At the root of a folding drone arm, this lever holds a 5 mm roller down until a finger frees it. All positions are from the lever's own 5 mm pin, outboard and up. This pin is an eccentric: turned at assembly, it shifts the lever up to 0.4 mm either way along the roller's pull, to take up the play. The locked roller is centred at 8.2 and 12.8 mm and pulls away from the pin with 450 N in a hard landing. As the arm swings out, the roller comes down from above and must latch by itself. A spring 4.8 mm across pushes outboard at 17 mm up. The lever stands in a 7.2 mm slot and passes through the body's plates, whose outer faces lie 37 mm above and 7 mm below the pin; a finger must reach it from both sides. It may swing 19 degrees inboard. Between 4.5 and 12 mm up, two 3.5 mm leads and a thin one pass beside it in a gate 10.4 mm wide. 1,200 are needed a year.

The hook's underside is an arc about the pin, 17.7 mm in radius. The roller's pull then runs straight through the pin and cannot turn the lever open. The hook laps the roller by 7 degrees, about 2 mm, and swings clear within the 19 degrees allowed. Its sloping top is a ramp that the descending roller pushes aside.

The lever is 7 mm wide to fill its slot, but is thinned to 2 mm where the leads pass, leaving 4.2 mm on each side. This waist is the weakest place. Some 7.6 mm deep, it sees about 140 MPa from pull and bending together at 450 N, which 7075-T6, milled from plate, carries with a wide margin.

Curved tabs stand 13 mm above the upper plate and 9 mm below the lower one. A pocket 5.5 mm across and 2 mm deep keeps the spring in place.

The model, in CadQuery:

```python
"""Latch lever. The origin is the arm's fold pin, x outboard and z up; the lever's own pin lies at x -22, z -10."""

import math
import cadquery as cq


def sin(degrees):
    return math.sin(math.radians(degrees))


def cos(degrees):
    return math.cos(math.radians(degrees))


def turned(x, y, degrees):
    return x * cos(degrees) - y * sin(degrees), x * sin(degrees) + y * cos(degrees)


LEAD_IN = 0.4
DIHEDRAL = 5
ROLLER_AT = (-13.5, 4)
ROLLER_D = 5
WEB = (-46, -38)
WEB_Z = (2, 12)
WAIST = 2
LEVER_PIN, LEVER_BORE, LEVER_BOSS_R = (-22, -10), 5, 4
HOOK_LAP, HOOK_TIP, HOOK_TIP_R, THROAT_R = 7, 1.4, 0.4, 1.6  # the lap is in degrees
LEVER_WIDE = 7
LEVER_FRONT = -20
LEVER_BACK = -22.6
LEVER_HEEL = -24
ROLLER_HOME = turned(*ROLLER_AT, DIHEDRAL)
ROLLER_REACH = math.dist(ROLLER_HOME, LEVER_PIN)
HOOK_R, HOOK_CONTACT = ROLLER_REACH + ROLLER_D / 2, math.degrees(math.atan2(ROLLER_HOME[1] - LEVER_PIN[1], ROLLER_HOME[0] - LEVER_PIN[0]))
PLUG_LENGTH = 6
SPRING_Z, SPRING_ENDS, SPRING_SEAT_D = sum(WEB_Z) / 2, (WEB[0] + PLUG_LENGTH, LEVER_HEEL + 2), 5.5
SPRING_FITTED = SPRING_ENDS[1] - SPRING_ENDS[0]


def from_pin(radius, angle):
    x, z = turned(radius, 0, angle)
    return LEVER_PIN[0] + x, LEVER_PIN[1] + z


def lever_blank():
    """Finger tabs above and below the body. The throat's back rests on the roller, and the rising arm pushes the hook aside by its ramp."""
    pin_x, pin_z = LEVER_PIN
    lean = HOOK_CONTACT - math.degrees(math.acos((LEVER_BOSS_R + ROLLER_D / 2) / ROLLER_REACH))
    tip = HOOK_CONTACT - HOOK_LAP
    throat_end = lean + math.degrees(math.acos(LEVER_BOSS_R / HOOK_R))

    # where the lower tab and the sloping back meet the boss
    tab_front = -math.degrees(math.acos((-20.3 - pin_x) / LEVER_BOSS_R))
    tab_back = 360 - math.degrees(math.acos((-22.8 - pin_x) / LEVER_BOSS_R))
    back = 2 * math.degrees(math.atan2(WEB_Z[0] - pin_z, LEVER_HEEL - (pin_x - LEVER_BOSS_R)))

    upper = [
        (*from_pin(HOOK_R + HOOK_TIP, tip), 0.8),
        (LEVER_FRONT, 22.5, 6),
        (LEVER_FRONT, 32.6, 12),
        (-25, 40.3, 0.9),
        (-26.8, 39.1, 0.9),
        (LEVER_BACK, 32.2, 10),
        (LEVER_BACK, 22, 10),
        (LEVER_HEEL, 12, 10),
        (LEVER_HEEL, WEB_Z[0], 10),
    ]
    lower = [(-22.8, -19.8, 6), (-26.9, -24.9, 0.8), (-25.3, -26.3, 0.8), (-20.3, -20.5, 8)]
    inner = [
        (*from_pin(HOOK_R, throat_end), THROAT_R),
        (*from_pin(HOOK_R, tip), HOOK_TIP_R),
        (*from_pin(LEVER_BOSS_R, tab_front), THROAT_R),
        (*from_pin(LEVER_BOSS_R, tab_back), THROAT_R),
    ]

    profile = (
        cq.Workplane("XZ", origin=(0, LEVER_WIDE / 2, 0))
        .moveTo(*from_pin(LEVER_BOSS_R, tab_front))
        .threePointArc(from_pin(LEVER_BOSS_R, (tab_front + lean) / 2), from_pin(LEVER_BOSS_R, lean))
        .lineTo(*from_pin(HOOK_R, throat_end))
        .threePointArc(from_pin(HOOK_R, (throat_end + tip) / 2), from_pin(HOOK_R, tip))
    )
    for x, z, _ in upper:
        profile = profile.lineTo(x, z)
    profile = profile.lineTo(*from_pin(LEVER_BOSS_R, back)).threePointArc(
        from_pin(LEVER_BOSS_R, (back + tab_back) / 2), from_pin(LEVER_BOSS_R, tab_back)
    )
    for x, z, _ in lower:
        profile = profile.lineTo(x, z)
    blank = profile.close().extrude(LEVER_WIDE)

    for x, z, radius in upper + lower + inner:
        blank = blank.edges("|Y").edges(cq.selectors.NearestToPointSelector((x, 0, z))).fillet(radius)
    return blank


def waist_cut(side):
    """Where the lever is thinned for the motor's leads: from its boss to the top of the gate."""
    pin_x, pin_z = LEVER_PIN
    r = LEVER_BOSS_R
    top = WEB_Z[0] - pin_z
    return (
        cq.Workplane("XZ", origin=(pin_x, side * WAIST / 2, pin_z))
        .moveTo(-3 * r, -r)
        .lineTo(-r, -r)
        .lineTo(-r, 0)
        .threePointArc((0, r), (r, 0))
        .lineTo(r, -r)
        .lineTo(3 * r, -r)
        .lineTo(3 * r, top)
        .lineTo(-3 * r, top)
        .close()
        .extrude(-side * LEVER_WIDE)
    )


lever = lever_blank()
for side in (1, -1):
    lever = lever.cut(waist_cut(side))

# pin bore, with its lead-in
pin_mouth = (LEVER_PIN[0], LEVER_WIDE / 2, LEVER_PIN[1])
lever = lever.cut(cq.Workplane("XZ", origin=pin_mouth).circle(LEVER_BORE / 2).extrude(LEVER_WIDE))
lever = lever.edges(cq.selectors.NearestToPointSelector(pin_mouth)).chamfer(LEAD_IN)

# spring seat
lever = lever.cut(
    cq.Workplane("YZ", origin=(SPRING_ENDS[1], 0, SPRING_Z)).circle(SPRING_SEAT_D / 2).extrude(-SPRING_FITTED)
)

result = lever
```
